This pipe carries process gas from the valves under a vacuum chamber to a pump connection at the rear of the cabinet. The datum is the point where its upright axis meets its level axis.

- Upper end: a flange socket for 50.8 mm tube, its floor 605.4 mm above the datum.
- Rear end: a like socket, its floor 537 mm behind the datum.
- A 30 mm wide pipe clamp holds the level run 370 mm behind the datum.
- A bypass tube of 16 mm joins square from the left, 566 mm above the datum.
- Flow is 17 mbar·l/s at 0.6 mbar, and the pipe may lose at most a tenth of that pressure.
- Outside pressure is 1 bar. Silane, ammonia and fluorine residues pass through.
- 25 are needed a year.

Two ends at right angles call for one bend, and a bent tube saves the two welds of a bought elbow. Each weld saved is one leak less to look for. The pipe is 304 tube, 50.8 × 1.5 mm, bent over a mandrel so that the thin wall doesn't buckle.

The bend radius is 102 mm, twice the diameter. It leaves the level run straight from 102 mm on, well before the clamp at 370 mm. The developed length is about 1.1 m with a 47.8 mm bore. Its conductance at 0.6 mbar is 135 × 4.78⁴ × 0.6 / 110 = 380 l/s, so it loses 17 / 380 = 0.04 mbar, within the 0.06 allowed.

Outside air stresses the wall with only 0.1 × 25.4 / 1.5 = 1.7 MPa. The bypass enters by a 16 mm hole in one wall, drilled in a jig after bending so that its height is true to the finished pipe.

The part in build123d (millimetres):

```python
"""Foreline."""

from build123d import *

X, Y, Z, ORIGIN = Vector(1, 0, 0), Vector(0, 1, 0), Vector(0, 0, 1), Vector(0, 0, 0)
CUT = Mode.SUBTRACT
RING_WEB = 3.9  # a centring ring holds KF and ISO flanges this far apart
DECK_Z = 1085
DECK_T = 15
WORKTOP_T = 3
DECK_TOP = DECK_Z + DECK_T
TABLE_Z = DECK_TOP + WORKTOP_T
CHAMBER_Y = 250
BASE_T = 40
SPOOL_L = 114
THROTTLE_T = 24
GATE_T = 70
CONE_L = 70
SPOOL_Z = TABLE_Z - BASE_T - SPOOL_L
THROTTLE_Z = SPOOL_Z - RING_WEB - THROTTLE_T / 2
GATE_Z = THROTTLE_Z - THROTTLE_T / 2 - RING_WEB - GATE_T / 2
CONE_Z = GATE_Z - GATE_T / 2 - RING_WEB
FORELINE_TOP = CONE_Z - CONE_L - RING_WEB
FORELINE_D, FORELINE_BEND, FORELINE_Z, OUTLET_Y, TUBE_WALL = 50.8, 102, 156, 795, 1.5
SMALL_TUBE_D = 16
SOCKET_FLOOR = 8
BYPASS_Z = 722
FORELINE_ROUTE = [(FORELINE_TOP - SOCKET_FLOOR - FORELINE_Z) * Z, ORIGIN, (OUTLET_Y - SOCKET_FLOOR - CHAMBER_Y) * Y]


def seat(origin, axis=Z, x_dir=None):
    """The place whose z runs along axis."""
    return Location(Plane(origin=Vector(origin), x_dir=x_dir, z_dir=axis))


def rod(d, starts, way, length, mode=Mode.ADD):
    with Locations(*[seat(start, way) for start in starts]):
        Cylinder(d / 2, length, align=(Align.CENTER, Align.CENTER, Align.MIN), mode=mode)


def drill(d, mouths, way, depth):
    rod(d, mouths, way, depth, CUT)


def bent_tube(d, wall, corners, radius):
    with BuildLine() as path:
        FilletPolyline(*corners, radius=radius)
    with BuildSketch(Plane(seat(corners[0], Vector(corners[1]) - Vector(corners[0])))) as section:
        Circle(d / 2)
        if wall:
            Circle(d / 2 - wall, mode=CUT)
    sweep(section.sketch, path.wire())


with BuildPart() as tube:
    bent_tube(FORELINE_D, TUBE_WALL, FORELINE_ROUTE, FORELINE_BEND)
    drill(SMALL_TUBE_D, [(BYPASS_Z - FORELINE_Z) * Z], -X, FORELINE_D)

result = tube.part
```
